An upright shaft carries steering torque from a universal joint down to a pinion, in a floor machine of which we make 400 a year. Heights are from the floor plate's top. The pinion's 20 mm bore runs from −52 to −12 mm, with a 6 mm cross hole at −22 mm; its teeth push sideways at −41 mm. Two flange bearings of 20 mm bore are centred at +10 and +358 mm. The joint's yoke has a 20 mm bore from +400 to +428 mm and a 6 mm cross hole at +412 mm. The worst pull gives 64 Nm and a tooth force of 3.0 kN.

Every neighbour has a 20 mm bore, so the shaft is one plain diameter from end to end: 480 mm of bright bar, faced, chamfered 1 mm and ground to 19.96 mm. Bearings, pinion and yoke all slide on from the ends.

The hard place is the lower bearing. The teeth push 51 mm below it, which gives 3.0 kN × 51 mm = 153 Nm and 196 MPa of bending. With 41 MPa of torsion that combines to about 208 MPa. Mild steel would have hardly any margin; C45 yields at about 370 MPa.

Two 6 mm holes, 30 and 464 mm from the lower end, take spring pins. They lie away from the bending peak. The shaft is blackened, since a thicker coat would spoil the fits.

The model, in OpenSCAD:

```openscad
// Lower shaft, drawn upright with its lower end at z = 0, which lies 52 mm below the floor plate's top.
//
// SHAFT_FOOT and CARDAN_Z are heights above the ground, on which the machine stands; the plate's top is at 292.

$fn = 96;

SHAFT_D = 20;
SHAFT_FOOT = 240;
PINION_PIN = 30;
SHAFT_R = SHAFT_D / 2 - 0.02;
CARDAN_Z = 742;
YOKE_SEAT = 22;
YOKE_PIN = 38;

SHAFT_LENGTH = CARDAN_Z - YOKE_SEAT - SHAFT_FOOT;
LOWER_SHAFT = [[SHAFT_R - 1, 0], [SHAFT_R, 1], [SHAFT_R, SHAFT_LENGTH - 1], [SHAFT_R - 1, SHAFT_LENGTH]];
SHAFT_PINS = [PINION_PIN, CARDAN_Z - YOKE_PIN - SHAFT_FOOT];

// Revolves an (r, z) profile about z.
module turned(profile) {
    rotate_extrude() polygon(profile);
}

difference() {
    turned(concat([[0, 0]], LOWER_SHAFT, [[0, SHAFT_LENGTH]]));
    for (z = SHAFT_PINS)
        translate([0, 0, z]) rotate([0, 90, 0]) cylinder(d = 6, h = 40, center = true);
}
```
